Spring contacts on a robot land on fixed pins in the tool some 200 times a day. Design the fixed pin. Sizes in mm from the top face of its plastic holder.
- Tip 5.5 above the face; a spring contact presses straight down on it.
- Holder: a 2.0 hole through a web 4 thick. The nearest pin stands 3.98 away, centre to centre.
- Below the web is a space 8 deep. A stranded wire, AWG 20 at most, is soldered on there, and the space is then filled with epoxy.
- The pin must neither sink under the contact nor pull out by its wire.
- 5 A at 24 V, with low contact resistance for years in damp air.
- Eighteen to a tool, 7,200 a year.

At 7,200 a year this is a job for an automatic lathe, and C360 brass cuts quickly, conducts and solders well. Gold over nickel keeps the tip's resistance low in damp air.

The tip is 1.6 across with a rounded end. Its 2.0 mm² carries 5 A at 2.5 A/mm². A collar, 3 across and 1.2 thick, rests on the holder and takes the contact's push; it leaves almost 1 mm to the next pin's collar, plenty at 24 V.

The shank is 2.02 for a light press in the 2.0 hole, which holds the pin until the epoxy sets. Just below the web the tail narrows to a waist of 1.6, 1.1 long. Epoxy fills it and keeps the pin from rising out of its hole. A pull on the wire is downward, and the collar stops that too.

The tail ends 4.5 below the web, leaving 3.5 of epoxy under it. Its end has a solder cup 1.2 across and 2.5 deep, which takes the strands of an AWG 20 wire.

The model, in build123d:

```python
"""Contact pin."""

from math import radians, tan
from build123d import *

WEB = 4
PIN_D, PIN_H, COLLAR_D, COLLAR_H = 1.6, 5.5, 3, 1.2
PIN_HOLE, PIN_TIGHT, TAIL_D, TAIL_L, CUP_D, CUP_DEPTH = 2, 0.02, 1.9, 4.5, 1.2, 2.5
PIN_LEAD, WAIST_D, WAIST_L = 0.3, 1.6, 1.1  # the epoxy keys into the waist


def turned(*profile):
    """A solid of revolution from (diameter, z) corners."""
    with BuildPart() as part:
        with BuildSketch(Plane.XZ):
            Polygon(*[(d / 2, z) for d, z in profile], align=None)
        revolve(axis=Axis.Z)
    return part.part


def drilled(d, depth):
    """A blind hole down from z = 0, with the point of a 140 degree drill."""
    return turned((0, 0), (d, 0), (d, -depth), (0, -depth - d / 2 * tan(radians(20))))


height = PIN_H

shank, waist, end = PIN_HOLE + PIN_TIGHT, -WEB - PIN_LEAD, -WEB - TAIL_L
with BuildPart() as pin:
    add(turned((0, height), (PIN_D, height), (PIN_D, COLLAR_H), (COLLAR_D, COLLAR_H), (COLLAR_D, 0), (shank, 0),
               (shank, -WEB), (TAIL_D, waist), (WAIST_D, waist), (WAIST_D, waist - WAIST_L), (TAIL_D, waist - WAIST_L),
               (TAIL_D, end), (0, end)))
    fillet(pin.edges().sort_by(Axis.Z)[-1], PIN_D / 2 - 0.1)
    with Locations((0, 0, end)):
        add(drilled(CUP_D, CUP_DEPTH), rotation=(180, 0, 0), mode=Mode.SUBTRACT)

result = pin.part
```
